This piece holds a gearmotor to the side of a mower's tub and supports the wheel shaft. Distances run outward from the gearbox face.

- Gearbox: 42 mm across, 24 mm pilot 2 mm high, four M3 holes on a 35 mm circle at 45°, 12 mm shaft. Its M3 × 8 screws go in from the wet side, and each seals with an O-ring under its head.
- Bearing 6901 (12 × 24 × 6) from 2 to 8 mm; shaft seal 12 × 22 × 7 outside it.
- Tub: a collar round the motor, 43.4 mm bore and 49.6 mm outside, ends level with the gearbox face. So do four 8 mm bosses for 3.9 mm screws, 20 mm above and below the axis and 25.5 mm to each side. The tub's wall is 28.5 mm inward.
- The wheel begins at 17 mm.

Loads: 220 N upward at 38.5 mm, and 6 N m of drive torque. Mud and hosing, IPX5. 40,000 a year.

The wheel load tips the housing with 220 × 0.0385 = 8.5 N m. Over bosses 40 mm apart that is about 106 N a screw, and the torque adds 6000 / (4 × 32.4) = 46 N across it. The wheel load itself adds 220 / 4 = 55 N across, which makes up to 96 N on the worst screw. Glass-filled PA6 carries this and holds the bearing's seat, and moulding forms all the seats at once.

A 3 mm plate takes both sets of screws. The bearing goes in from the motor's side and the seal from outside, with a shoulder between them. The hub ends at 16.5 mm, just short of the wheel's inner face. Four ribs tie it to a ring 54 mm across, so the plate does not bend alone.

On the inner face a groove 1.5 mm deep holds a 2 mm O-ring against the collar's end, a 25 % squeeze. Side walls reach 26 mm back over collar and bosses, and stop 2.5 mm from the tub.

CAD program (build123d, mm):

```python
"""Axle housing. z runs outward from the gear motor's face."""

import math
from build123d import *

WALL = 2.5  # of the ring round the hub
DRAFT = 1  # degrees; prism's default, not used here
RIB_DRAFT = 0.6  # degrees, on walls, ribs, hub and bores
CORNER_R, ROOT_R = WALL / 2, 0.7  # rounded's default, not used here; and at the roots of ribs and hub
CLEAR = 4.4
GRIP = 2.9  # height of a band without draft that holds by a press
GEAR_PCD = 35
HOUSING = (28, 33)  # half height, half width
HOUSING_DEPTH = 26
HOUSING_PLATE = 3
HOUSING_RING = (54, 14)  # diameter, top
HOUSING_SCREW = (20, 25.5)  # from the axle, up and along
SEAL_D = 22  # shaft seal 12 x 22 x 7
SEAL_W = 7
AXLE_GLAND = (22.2, 24.9, 1.5)
HOUSING_CORNER_R = 0.9  # inside; it clears the tub's bosses
B6901 = (12, 24, 6, 15.8)


def oblong(x0, x1, y0, y1, r=0):
    return [(x1, y0, r), (x1, y1, r), (x0, y1, r), (x0, y0, r)]


def around(r, angles, x=0, y=0):
    return [(x + r * math.cos(math.radians(a)), y + r * math.sin(math.radians(a))) for a in angles]


def slope(degrees):
    return math.tan(math.radians(degrees))


def outline(corners, inset=0, level=(0, 0)):
    """The wire round anticlockwise corners (x, y, radius), moved inward by inset, on a level (z, rise along y)."""
    stretch = math.hypot(1, level[1])
    spots = [Vector(x, y * stretch) for x, y, _ in corners]
    bends = []
    for k, (spot, (_, _, r)) in enumerate(zip(spots, corners)):
        a, b = (spot - spots[k - 1]).normalized(), (spots[(k + 1) % len(spots)] - spot).normalized()
        turn = math.atan2(a.cross(b).Z, a.dot(b))
        inward = Vector(-a.Y - b.Y, a.X + b.X).normalized()
        spot += inward * (inset / math.cos(turn / 2))
        r = max(r - math.copysign(1, turn) * inset, 0.3) if r else 0
        reach = r * abs(math.tan(turn / 2))
        bends.append((spot - a * reach, spot + inward * math.copysign(r / math.cos(turn / 2) - r, turn), spot + b * reach, r))
    edges = []
    for (start, middle, end, r), after in zip(bends, bends[1:] + bends[:1]):
        if r:
            edges.append(Edge.make_three_point_arc(start, middle, end))
        edges.append(Edge.make_line(end, after[0]))
    return Plane((0, 0, level[0]), (1, 0, 0), (0, -level[1], 1)) * Wire(edges)


def tiers(corners, *steps):
    """One outline lofted through steps (z, inset)."""
    return Solid.make_loft([outline(corners, inset, (z, 0)) for z, inset in steps], ruled=True)


def prism(corners, z0, z1, draft=DRAFT, inset=0):
    """An outline that holds at z0 and narrows toward z1."""
    return tiers(corners, (z0, inset), (z1, inset + abs(z1 - z0) * slope(draft)))


def pin(d, z0, z1, x=0, y=0, draft=RIB_DRAFT):
    """A round boss or bore that has its diameter at z0 and narrows toward z1."""
    at = Plane((x, y, z0), (1, 0, 0), (0, 0, z1 - z0))
    return Solid.make_cone(d / 2, d / 2 - abs(z1 - z0) * slope(draft), abs(z1 - z0), at) if draft else Solid.make_cylinder(d / 2, abs(z1 - z0), at)


def pins(d, z0, z1, spots, draft=RIB_DRAFT):
    return [pin(d, z0, z1, x, y, draft) for x, y in spots]


def rib(a, b, thick, z0, z1, draft=RIB_DRAFT):
    """A wall from a to b in plan, that has its thickness at z0."""
    side = Vector(a[1] - b[1], b[0] - a[0]).normalized() * (thick / 2)
    return prism([(p[0] + k * side.X, p[1] + k * side.Y, 0) for p, k in ((a, -1), (b, -1), (b, 1), (a, 1))], z0, z1, draft)


def spun(profile):
    """A half section (r, z) or (r, z, radius), revolved about z."""
    return Solid.revolve(Face(Plane.XZ * outline([(*p, 0)[:3] for p in profile])), 360, Axis.Z)


def turned(solid, angles):
    return [solid.rotate(Axis.Z, a) for a in angles]


def steps(count, first=0):
    return [first + 360 * k / count for k in range(count)]


def corners_of(body, way):
    """The edges at which two faces meet at 50 degrees or more: inside corners with way -1, outside ones with 1."""
    sides = {}
    for face in body.faces():
        for edge in face.edges():
            sides.setdefault(edge, []).append((face.normal_at(edge @ 0.5), edge % 0.5))
    return ShapeList(edge for edge, ((a, run), *others) in sides.items() for b, _ in others
                     if way * a.cross(b).dot(run) > 0 and a.get_angle(b) >= 50)


def at_height(edges, *heights):
    """Those of the edges that lie level at one of the heights."""
    return ShapeList(edge for edge in edges for z in heights if all(abs((edge @ u).Z - z) < 0.01 for u in (0, 0.5, 1)))


def off_axis(edge):
    """How far the middle of an edge lies from the z axis."""
    return math.hypot((edge @ 0.5).X, (edge @ 0.5).Y)


def rounded(body, z, radius=CORNER_R):
    """A body with its edges at height z rounded."""
    return body.fillet(radius, at_height(body.edges(), z))


def seat(d, mouth, floor):
    """A light press seat for a bearing or seal: a lead-in, a drafted bore, and a band that grips."""
    r, way = d / 2 - 0.03, math.copysign(1, floor - mouth)
    wide = r + (abs(floor - mouth) - GRIP - 0.5) * slope(RIB_DRAFT)
    profile = [(0, mouth), (wide + 0.5, mouth), (wide, mouth + way / 2), (r, floor - way * GRIP), (r, floor), (0, floor)]
    return spun(profile if way > 0 else profile[::-1])


BEARING_SHOULDER = 2 + B6901[2]
GEAR_HOLES = around(GEAR_PCD / 2, steps(4, 45))

box, ring_d, ring_top = oblong(-HOUSING[0], HOUSING[0], -HOUSING[1], HOUSING[1], 5), *HOUSING_RING
shoulder = BEARING_SHOULDER
with BuildPart() as housing:
    add(prism(box, -HOUSING_DEPTH, HOUSING_PLATE, RIB_DRAFT))
    fillet(housing.edges().group_by(Axis.Z)[-1], 1.5)
    add(rounded(prism(box, -HOUSING_DEPTH, 0, RIB_DRAFT, 2.3), 0, HOUSING_CORNER_R), mode=Mode.SUBTRACT)
    add(pin(ring_d, HOUSING_PLATE - 1, ring_top))
    add(pin(ring_d - 2 * WALL, ring_top, HOUSING_PLATE), mode=Mode.SUBTRACT)
    add(pin(B6901[1] + 4.8, HOUSING_PLATE, shoulder + 1.5 + SEAL_W))
    add(turned(rib((13, 0), (ring_d / 2 - 1, 0), 2, HOUSING_PLATE - 1, ring_top - 1), steps(4)))
    fillet([edge for edge in corners_of(housing.part, -1) if off_axis(edge) < ring_d / 2 - 1], ROOT_R)
    add([seat(B6901[1], 0, shoulder), pin(SEAL_D - 2, shoulder, shoulder + 2, draft=0), seat(SEAL_D, shoulder + 1.5 + SEAL_W, shoulder + 1.5)], mode=Mode.SUBTRACT)
    inner, outer, deep = AXLE_GLAND
    add(spun([(inner, -1), (outer, -1), (outer, deep), (inner, deep)]), mode=Mode.SUBTRACT)
    add(pins(5.9, HOUSING_PLATE, HOUSING_PLATE + 1, GEAR_HOLES, 0), mode=Mode.SUBTRACT)  # flat seats for the screws' heads
    with Locations((0, 0, HOUSING_PLATE)):
        with Locations(*GEAR_HOLES):
            Hole(1.7, HOUSING_PLATE)
        with GridLocations(2 * HOUSING_SCREW[0], 2 * HOUSING_SCREW[1], 2, 2):
            Hole(CLEAR / 2, HOUSING_PLATE)

result = housing.part
```
